Close the top, both sides and the back of a benchtop instrument whose inner walls end 330 mm above the bench; it slides on from behind and is wiped with 70% ethanol. With x from the middle, y forward from the back and z from the bench, it meets a 384 mm wide floor plate, underside at z = 12, with M4 threads at x = ±185, y = 70 and 381, and front mouldings, 393 mm wide inside, that hide its front edge from (y 262, z 322) to (443, 146) and down to (396, 14). Through the back pass a power plug at x = 163, z = 61, two USB plugs round x = 159, z = 230 to 267, and a 16 mm lock sleeve at x = -79, z = 194, which is aligned by up to 0.5 mm; a fan of 57 mm bore and 24 mm hub blows out at the right, and 1,000 covers are needed a year.

At 1,000 a year a press tool for so large a part is hard to pay back, so I cut one blank of 1.52 mm 5052-H32 by laser and bend it. Roof, sides and back stay in one piece, and only the two rear corners need joining: the sides carry lips inside the back, and eight 3.2 mm blind rivets close them.

At 392 mm the cover fits inside the front mouldings. Lips of 15 mm turn in under the floor plate, where four screws hold them from below.

The fan's air leaves through 19 slots of 30.5 x 5 mm in the back and 36 holes of 3 mm in the right side. Together they open 19 × 147 + 36 × 7 = 3,050 mm², more than the fan's own π/4 × (57² - 24²) = 2,100 mm². The lock's hole is 22 mm, which leaves 3 mm round the sleeve, and 2.5 mm once that has been shifted. Powder coating gives a surface to wipe.

CAD program (build123d, mm):

```python
"""Cover; x and z run as in the brief, but y runs backward: the back is y = 0 and all that lies forward of it is negative."""

from build123d import *

ON = (Align.CENTER, Align.CENTER, Align.MIN)
RIGHT = (1, 0, 0)
LEFT = (-1, 0, 0)
BACK = (0, 1, 0)
UP = (0, 0, 1)
DOWN = (0, 0, -1)
SHEET = 1.52
BEND = 2 * SHEET  # outer radius of a bend


def grid(xs, ys):
    return [(x, y) for x in xs for y in ys]


FOOT_H = 12
COVER_W, COVER_TOP, COVER_LIP, COVER_BROW = 392, 334, 15, -262
COVER_EDGE = [(COVER_BROW, 322), (-443, 146), (-443, 125), (-406, 68), (-396, FOOT_H + SHEET)]  # front edge of a side, inside the front mouldings
COVER_SCREWS = grid((-185, 185), (-70, -381))
BACK_NOTCH_X, BACK_NOTCH = -27, (308, 2)  # in the lower edge of the back
RIVETS, RIVET_HOLE = grid((-187.5, 187.5), [18 + 92.5 * k for k in range(4)]), 3.4
VENT_X, VENT, VENT_PITCH, VENT_BANKS = 163, (30.5, 5), 8.25, ((95.5, 7), (161.5, 7), (284.5, 5))
GRILLE_AT, GRILLE_PITCH, GRILLE_N, GRILLE_D = (-361.5, 133.5), 6, 6, 3
PORT_AT = (159.5, 245.5)
PORT = (18, 45.5)
JACK_AT = (163, 61)
LOCK_X = -79
LOCK_Z = 194


def at(point, way=UP):
    """A place whose z axis points that way."""
    return Plane(origin=point, z_dir=way).location


def drill(places, d, depth=None):
    with Locations(*places):
        Hole(d / 2, depth)


def front_view(y):
    """The plane at y whose axes are the product's x and z; it faces the front."""
    return Plane.XZ.offset(-y)


def flange(a, b, out, up, length=0, t=SHEET):
    """A square bend and its leg on the edge from a to b of the sheet's face that looks up."""
    along = Vector(b) - Vector(a)
    with BuildPart() as leg:
        with BuildSketch(Plane(origin=Vector(a) + Vector(up) * t, x_dir=out, z_dir=Vector(out).cross(Vector(up)))):
            Circle(2 * t)
            Circle(t, mode=Mode.SUBTRACT)
            Rectangle(2 * t, 2 * t, align=(Align.MIN, Align.MAX), mode=Mode.INTERSECT)
            if length:
                with Locations((t, 0)):
                    Rectangle(t, length - t, align=Align.MIN)
        extrude(amount=along.length, dir=along.normalized())
    return leg.part


w, roof, shoulder, back = COVER_W / 2, COVER_TOP - SHEET, COVER_TOP - BEND, -SHEET - BEND - 0.03
hem = COVER_EDGE[-1][1]
with BuildPart() as cover:
    with BuildSketch(Plane.YZ.offset(w)):  # side
        with BuildLine():
            Polyline(COVER_EDGE[-1], (back, hem), (back, shoulder), (COVER_BROW, shoulder), *COVER_EDGE[:3])
            ThreePointArc(*COVER_EDGE[2:])
        make_face()
    extrude(amount=SHEET, dir=LEFT)
    add(flange((w - BEND, COVER_BROW, roof), (w - BEND, back, roof), RIGHT, DOWN))
    add(flange((w - SHEET, back, hem), (w - SHEET, back, shoulder - 3), BACK, LEFT, COVER_LIP - SHEET))
    add(flange((w - SHEET, -389, hem), (w - SHEET, -22, hem), DOWN, LEFT, COVER_LIP))
    mirror(about=Plane.YZ)
    with Locations((0, (COVER_BROW - BEND) / 2, roof)):
        Box(COVER_W - 2 * BEND, -COVER_BROW - BEND, SHEET, align=ON)
    add(flange((BEND - w, -BEND, roof), (w - BEND, -BEND, roof), BACK, DOWN, 4))
    with BuildSketch(front_view(0)):  # back
        foot = FOOT_H - SHEET - BACK_NOTCH[1]
        with Locations((0, foot)):
            Rectangle(COVER_W - 1, roof - 4 - foot, align=(Align.CENTER, Align.MIN))
        with Locations((BACK_NOTCH_X, foot)):
            RectangleRounded(BACK_NOTCH[0], 2 * BACK_NOTCH[1], 1.5, mode=Mode.SUBTRACT)
        with Locations([(VENT_X, z + k * VENT_PITCH) for z, n in VENT_BANKS for k in range(n)]):
            SlotOverall(*VENT, mode=Mode.SUBTRACT)
        with Locations(PORT_AT):
            RectangleRounded(*PORT, 1, mode=Mode.SUBTRACT)
        with Locations(JACK_AT):
            Circle(8, mode=Mode.SUBTRACT)
        with Locations((LOCK_X, LOCK_Z)):
            Circle(11, mode=Mode.SUBTRACT)
    extrude(amount=SHEET)
    drill([at((x, 0, z), BACK) for x, z in RIVETS], RIVET_HOLE, 2 * BEND)
    drill([(x, y, FOOT_H) for x, y in COVER_SCREWS], 5, SHEET)
    with BuildSketch(Plane.YZ.offset(w)):
        with Locations(GRILLE_AT), GridLocations(GRILLE_PITCH, GRILLE_PITCH, GRILLE_N, GRILLE_N):
            Circle(GRILLE_D / 2)
    extrude(amount=-SHEET, mode=Mode.SUBTRACT)

result = cover.part
```
